We need a pair of identical cross rails for the hitch frame of a small plough, 1,000 rails a year. A carriage 156 mm wide slides along them and carries the plough. The rails are welded between two end plates whose inner faces are 821.9 mm apart, and the front one is also welded to the front bar.

From the front bar's rear face to the rear rail's rear edge is 151.1 mm. Both rails and a 41.3 mm post that travels between them must fit in that. The rails' top faces lie 12.7 mm below the top of the 47.6 mm high end plates. The carriage's opening will be made to suit your thickness.

Worst case, at mid-span: the carriage lifts the rear rail with 19.8 kN, half at each of its sides, while the post pushes the rail back with 6.75 kN. Count on the end welds for half the bending. Keep each rail under 9 kg.

The rail is a plain length of S460 flat bar, 50.8 × 25.4 mm, sawn square at 821.9 mm and painted after welding. Two of them leave 49.5 mm between, so the post runs with room in front of it.

Thickness decides the strength. The lift gives 9.9 kN × 333 mm = 3.3 kN·m. Half of that on 5,460 mm³ is 302 MPa, and the push back adds 63. The sum of 365 is 6% over the 345 MPa at which S355 yields. The front rail can't be counted on for relief, because the tipping carriage presses it down while it lifts the rear one. So the rails are of S460, which yields at 440 MPa in this thickness and leaves 17% in hand. It cracks more easily beside a weld than S355, so the joints are preheated for welding. A load test still has to confirm the rail's strength.

A 30 mm bar would bring the sum down to about 270 MPa, but would weigh 9.8 kg. At 25.4 mm the rail weighs 8.3 kg. It has no holes, because a hole near mid-span would cost strength where the bending is greatest.

The part in CadQuery (millimetres):

```python
"""Rail, of S460 steel; S355 would yield in the worst case."""

import cadquery as cq

T19 = 19.05
INCH = 25.4
FRAME_W, END_T = 860, T19  # across the tractor
FRAME_IN = FRAME_W - 2 * END_T
RAIL_W = 50.8
RAIL_T = INCH  # the carriage prises the rear rail up with nearly three times the draft
length = FRAME_IN
width = RAIL_W
height = RAIL_T

result = cq.Workplane("XY").box(length, width, height, centered=(False, True, True))
```
